Each side of a rover has a pivoting wheel beam, and this part ends its travel by meeting the ends of a curved slot. Two a year.

Take the mid-plane of the beam's strut as the datum. The strut is 35 x 35 mm aluminium tube with 2 mm walls and a 16 mm hole straight through both. The slotted plate is aluminium, 4 mm thick, centred 39 mm inboard of the datum. Its slot is 19 mm wide and runs at 45 mm radius round the beam's pivot. Inboard of the plate there is free space; nothing should stand out on the strut's outer face.

If the front wheel hangs over a hole, the beam presses on the slot's end with about 600 N; count on double in a jolt. The part is fixed in the strut for good.

The pin sticks out sideways from the strut, so bending at the strut's inner face decides. From there to the middle of the slotted plate is 21.5 mm: 1,200 × 21.5 = 25,800 N mm. A solid pin of 15.8 mm has a modulus of 387 mm³, so it sees 67 MPa. That is low enough for 6061 softened by welding, and welding is the simplest way to fix it in an aluminium tube for good.

At 15.8 mm it slips through both 16 mm holes, which hold it square while it is welded. In the slot it has 1.6 mm of air on each side, so it touches only at the ends.

The length is 60 mm: flush with the strut's outer face and 1.5 mm past the plate. It is turned from bar, and 0.8 mm chamfers help it into the holes.

CAD program (CadQuery, mm):

```python
"""Stop pin. z = 0 is the end flush with the strut's outer face, 17.5 mm outboard of the strut's mid-plane; z points inboard."""

import cadquery as cq

STOP_PIN_D = 15.8
STOP_PIN_L = 60
edge = 0.8

# Outer corners get a lead-in chamfer.
result = (
    cq.Workplane("XY")
    .circle(STOP_PIN_D / 2)
    .extrude(STOP_PIN_L)
    .faces("<Z or >Z")
    .edges()
    .chamfer(edge)
)
```
